People standing behind a wet stone-carving machine need an emergency stop, which sits over a 90 mm hand hole in the back of a hollow steel beam. Measured from the hole's centre, the beam's flat wall has four M5 threads on a 100 mm square and is free for 75 mm all round; the button has a 22 mm threaded neck, a 30 mm collar outside, a nut 25 mm across flats inside and a body that reaches 45 mm behind the collar. The piece carries the button on the hole's axis, keeps spray out, takes a slap of 200 N and comes off when the wiring is serviced; 120 are needed a year.

The job is a lid that holds a button, so a flat plate will do: 2 mm DC01 steel, laser-cut and powder coated.

It is 120 mm square, which covers the hand hole by 15 mm at the narrowest place and leaves 10 mm of steel outside the screws' centres. The corners have a 10 mm radius about those same centres. The screw holes are 5.5 mm for M5.

The button's hole is 22.5 mm, a quarter of a millimetre of play all round its neck, and the 30 mm collar covers it. Taken as a plain disc resting on the edge of the 90 mm hole, the plate gives about 0.13 mm under 200 N, and the gasket under it about 0.25 mm more, so the button feels firm. Four screws free it, and the whole hand hole is open.

Steel on steel, the plate would let water that runs down the beam creep under its top edge and across the 15 mm lap to the wiring. So it lies on a gasket of 2 mm closed-cell EPDM sponge in its own outline, with a 90 mm hole in the middle and the same four screw holes, stuck to the plate so that both come off together. Solid rubber would be pinched only near the screws, which stand 100 mm apart; sponge still presses where the plate bows between them.

The screws, M5 x 8 with threadlocker, are turned until the sponge beside them is 1 mm thick, which leaves 5 mm of thread in the beam. Halving the sponge takes about 0.1 N/mm2. A slap of 200 N on its 7,900 mm2 adds 0.025 N/mm2, a quarter of that, hence the 0.25 mm.

CAD program (CadQuery, mm):

```python
"""Hatch."""

import cadquery as cq

CLEARANCE = {4: 4.5, 5: 5.5, 6: 6.6, 8: 9, 10: 11}
PORT_PLAY = 0.25
BUTTON_D = 22
HATCH_S = 120
HATCH_T = 2
HATCH_SCREWS = 100

hatch = (
    cq.Workplane("XY")
    .rect(HATCH_S, HATCH_S)
    .extrude(HATCH_T)  # the gasket is stuck to the face on z = 0
    .edges("|Z")
    .fillet(10)
    .faces(">Z")
    .workplane(origin=(0, 0, HATCH_T))
    .hole(BUTTON_D + 2 * PORT_PLAY)
    .faces(">Z")
    .workplane(origin=(0, 0, HATCH_T))
    .rarray(HATCH_SCREWS, HATCH_SCREWS, 2, 2)
    .hole(CLEARANCE[5])
)

result = hatch
```
